- The blade trims A5 paperbacks up to 35 mm thick in a kiosk.
- x and y count from the cabinet's corner, z from the deck's top.
- It lies on a carrier whose top is at z −101, from y 335 to 440. Nine M6 × 20 screws come up through it at y 350, x 272 to 544, every 34 mm. Their heads bear 13 mm below that top.
- At rest the edge lies at y 300. It cuts toward a plastic stick at y 249, moving at 20° so that it also slides 19 mm toward +x.
- At the longest cut the book spans x 361 to 571. The finished side is above the cut, the offcut below.
- The drive pushes with 6 kN, at z −93. It has 60 mm of stroke and the cut uses 54.3.
- Blades are reground; 12 a year are for new machines.

A clean cut needs a hard edge that can be ground again, so I choose O1 tool steel. The blank is sawn from ground flat stock, 330 × 65 × 8 mm, which already has true faces.

At 8 mm thick the edge lies at z −93, in line with the push. The 22° bevel faces down, toward the offcut, so the flat face lies against the finished book.

The blade reaches from x 245 to 575. It covers the book's far end at x 571 from the start, and still covers the near end after sliding 19 mm.

Nine M6 threads run through the back, 50 mm behind the edge. The screws reach 7 mm into them. Only the edge is hardened, so these threads stay tough. The drive's spare stroke allows about 5 mm of regrinding.

CAD program (CadQuery, mm):

```python
"""Knife."""

import math
import cadquery as cq

TRIM_BED_Z = -145
KNIFE_Y = 300
KNIFE_X = (245, 575)
KNIFE_T = 8
KNIFE_BEVEL = 22
KNIFE_SCREWS = [(x, 350) for x in range(272, 545, 34)]
GUIDE_H = 24
CARRIER_T = 20
KNIFE_Z = TRIM_BED_Z + GUIDE_H + CARRIER_T


def make_knife():
    """The bevel faces the offcut. The arm holds the book's middle on the rod's line, so that the rails take no twist.
    It is unscrewed from below, through the bed, then slid forward off its carrier and drawn out sideways."""
    top = KNIFE_Z + KNIFE_T
    return (
        cq.Workplane("YZ", origin=(KNIFE_X[0], 0, 0))
        .polyline([
            (KNIFE_Y, top),
            (KNIFE_Y + KNIFE_T / math.tan(math.radians(KNIFE_BEVEL)), KNIFE_Z),
            (KNIFE_Y + 65, KNIFE_Z),
            (KNIFE_Y + 65, top),
        ])
        .close()
        .extrude(KNIFE_X[1] - KNIFE_X[0])
        .copyWorkplane(cq.Workplane("XY", origin=(0, 0, top)))
        .pushPoints(KNIFE_SCREWS)
        .hole(6)
    )


result = make_knife()
```
